Six of these hold a dog toy of up to 1.8 kg on smooth floors, indoors and on a terrace, while it throws balls and recoils with about 0.25 N s. Each goes into a round well, 7 mm wide and at least 5 mm deep, in an underside that has to stay 3.5 mm above the floor. On an uneven floor three may carry everything, about 6 N each. Four of the wells have a housing screw further up, so a repairer must be able to pull the foot and push it back without glue. That makes 300,000 a year.

Grip and a push fit both call for rubber, and EPDM also stands weather. It is pressed in a mould parted at the shoulder.

The pad is 10 mm across and 3.5 mm thick, which sets the floor gap, and its shoulder bears on the rim of the well. The lower edge has a 1 mm radius.

The stem is 4.5 mm long and 6.8 mm thick, so it slips into the well. Two rings on it stand out to 7.5 mm and do the holding: 0.25 mm of squeeze a side in a 7 mm well. A 3.4 mm hollow up the middle lets the rings give way inward, so the foot goes in by thumb and comes out again whole. The hollow also lets the stem strip out of the mould.

The model, in build123d:

```python
"""Foot. The floor is z = 0; two barbed rings hold the hollow stem in its well."""

import math
from build123d import *

def tan(degrees):
    return math.tan(math.radians(degrees))


DRAFT = 1
PLAY = 0.2  # of the stem in its well, on the diameter
RUBBER_GRIP = 0.4
UNDERSIDE = 3.5
FOOT_D = 10
FOOT_WELL = 7
FOOT_STEM = 4.5


def peg(at, way, d, long, draft=0.0):
    """A round boss or pin that starts at a point with the diameter d and widens along its way by the draft."""
    plane = Plane(at, z_dir=way)
    return Solid.make_cone(d / 2, d / 2 + long * tan(draft), long, plane) if draft else Solid.make_cylinder(d / 2, long, plane)


stem, crest, step = FOOT_WELL / 2 - PLAY / 2, (FOOT_WELL + RUBBER_GRIP + 0.1) / 2, FOOT_STEM / 9
with BuildPart() as foot:
    with BuildSketch(Plane.XZ):
        rings = [(r, UNDERSIDE + k * step) for k, r in ((0, stem), (1, stem), (2, crest), (3, crest), (5, stem), (6, crest), (7, crest), (9, stem - PLAY))]
        Polygon((0, 0), (FOOT_D / 2, 0), (FOOT_D / 2, UNDERSIDE), *rings, (0, UNDERSIDE + FOOT_STEM), align=None)
    revolve(axis=Axis.Z)
    fillet(foot.faces().sort_by(Axis.Z)[0].edges(), 1)
    add(peg((0, 0, UNDERSIDE), (0, 0, 1), 3.4, FOOT_STEM, DRAFT), mode=Mode.SUBTRACT)

result = foot.part
```
